Beside a gantry's beam an energy chain rolls out behind the carriage. Under the far half of its path something must catch the chain's upper run if it sags, and keep it from sliding off sideways.

- Chain: 180 mm wide, 64 mm high, about 6 kg/m with cables, centred on the part.
- Supports: three level brackets 1,680 mm apart. Datum is the middle of the first, which is shared with the tray of the near half; that tray ends 1 mm before the datum.
- Each bracket, 6 mm thick, offers M6 threads 17 mm beyond its middle, 111 mm to each side of the centre line.
- Cover at least from the first bracket to the last.
- Screw heads must not touch the chain.
- Wet, dusty hall; 12 a year.

This is a long, lightly loaded trough: 1.68 m of chain weighs about 10 kg. Cold-formed S235 channel, 270 x 60 x 3 mm, already has the shape, so it is only sawn, drilled, countersunk and painted.

Inside it is 264 mm wide, which gives the chain 42 mm a side. The screws, 111 mm off centre, therefore lie outside the 90 mm half-width of a centred chain. A straying chain would still meet raised heads: even low button heads, 10.5 mm across, would leave it only 16 mm, and the wall stops it only after 42 mm. The six holes are therefore countersunk from inside, at 90 degrees to 12.6 mm across, for M6 countersunk screws to ISO 7046; their heads lie flush with the floor, and the chain slides over them. These heads are 3.3 mm high, and up to 2 mm of neck without full thread follows, but the floor is only 3 mm thick. The brackets' designer is therefore asked to open the mouths of the six threads with an 8 mm drill, 2.5 mm deep at full width, or the screws can jam before they seat. A 6.6 mm drill would leave no room round the head's cone, which is still that wide at the tray's underside. More than 2.5 mm of thread is left, enough for so light a load. The 60 mm walls reach almost the chain's own height and stop it sliding over.

The tray starts 1 mm past the datum, leaving a 2 mm joint to its neighbour on the shared bracket. It runs 50 mm past the last bracket's middle, 3,409 mm in all. The six holes for the M6 screws narrow from 12.6 mm at the floor's top to 6.6 mm at its underside.

The model, in FreeCAD:

```python
"""Rear tray.

x runs along the tray from its near end, 1 mm past the datum; y counts from the centre line, z up from the underside.
BRACKET_Y lists all five brackets along the beam, from the middle of the gantry's near portal; this tray lies on the last three, and the datum is BRACKET_Y[2].
"""

import FreeCAD as App
import Part
from FreeCAD import Vector

CLEAR = {4: 4.5, 6: 6.6, 8: 9, 10: 11, 12: 13.5, 16: 17.5, 20: 22, 24: 26}  # ISO 273 medium


def both(v):
    return -v, v


def grid(xs, ys):
    return [(x, y) for x in xs for y in ys]


BRACKET_Y = [200 + 1680 * k for k in range(5)]
TRAY_W = 270
TRAY_H = 60
TRAY_T = 3
TRAY_OVERHANG = 50
TRAY_SCREW_X, TRAY_SCREW_Y = 111, 17


def shape(*points):
    points = [Vector(0, y, z) for y, z in points]
    return Part.Face(Part.makePolygon(points + points[:1]))


def channel(w, h, wall):
    return shape((-w / 2, 0), (w / 2, 0), (w / 2, h), (w / 2 - wall, h), (w / 2 - wall, wall), (wall - w / 2, wall), (wall - w / 2, h), (-w / 2, h))


def countersunk(d, spots, t):
    """Holes for countersunk screws in a sheet thinner than their heads: a 90 degree cone runs right through, down to the clearance hole's width."""
    return [Part.makeCone(CLEAR[d] / 2, CLEAR[d] / 2 + t, t, Vector(x, y, 0)) for x, y in spots]


TRAY_JOINT = BRACKET_Y[2]
REAR_TRAY = (TRAY_JOINT + 1, BRACKET_Y[-1] + TRAY_OVERHANG, [y + TRAY_SCREW_Y for y in BRACKET_Y[2:]])


def tray(y0, y1, screws):
    part = channel(TRAY_W, TRAY_H, TRAY_T).extrude(Vector(y1 - y0, 0, 0))
    return part.cut(countersunk(6, grid([y - y0 for y in screws], both(TRAY_SCREW_X)), TRAY_T))  # 12.6 across at the top, for flush ISO 7046 heads


result = tray(*REAR_TRAY)
Part.show(result)
```
